- Carries the seat of a height-adjustable stool and slides in a fixed column tube.
- Datum: the post's top end. The seat's socket, 22.3 mm bore, takes the top 46 mm; a pad presses on it from the side.
- Below the socket a clamp with a 22.1 mm bore must grip at any height.
- Column tube: 25 mm bore, open at both ends. At the lowest setting its top is 16 mm below the socket. The post enters from below through a close plastic sleeve.
- A slit plastic guide ring, 9 mm long, has to be held on the lower end; its inner rib is 2.8 mm wide and 0.5 mm deep.
- Stroke: at least 170 mm, with 65 mm or more still in the tube at the top.
- Load: 1,500 N, up to 100 mm off the axis.
- 20,000 a year; sweat.

The off-centre load puts 150 N·m into the post, and that picks the tube. A 22 × 2 mm section has a modulus of 577 mm³, so it sees 260 MPa in bending plus 12 MPa in compression. S235 would yield; S355 holds. A 1.5 mm wall would bring it to about 339 MPa, which leaves almost nothing.

There are no holes, because the clamp must grip anywhere and a hole would weaken the wall where it works hardest.

Length: 46 mm in the socket, 16 mm to the tube's top, and 268 mm below that for stroke and overlap make 330 mm.

The tube is sawn, then turned at both ends. A long, shallow chamfer, 2.5 × 0.8 mm, leads the top through the sleeve and past the pad. A groove 3 mm wide and 0.5 mm deep, 2 mm from the lower end, takes the ring's rib. Chrome goes on last, against sweat and wear.

The part in CadQuery (millimetres):

```python
"""Post. Its lower end is at z = 0 and its top end, the datum, at z = 330.

floor_z and post_end_z are heights from the underside of the seat.
"""

import cadquery as cq

cast_wall = 4
floor_z = -cast_wall
post_d = 22
post_wall, post_end_z, post_edge = 2, -334, 0.8
nose, post_groove = (2.5, 0.8), (3, 0.5)  # length, depth
ring_from = 2
post_len = floor_z - post_end_z

r, bore = post_d / 2, post_d / 2 - post_wall
post = (
    cq.Workplane("XZ")  # its nose leads it past the bush and the pressure pad
    .polyline([
        (bore, 0),
        (r - post_edge, 0),
        (r, post_edge),
        (r, ring_from),
        (r - post_groove[1], ring_from),
        (r - post_groove[1], ring_from + post_groove[0]),
        (r, ring_from + post_groove[0]),
        (r, post_len - nose[0]),
        (r - nose[1], post_len),
        (bore, post_len),
    ])
    .close()
    .revolve(360, (0, 0, 0), (0, 1, 0))
)

result = post
```
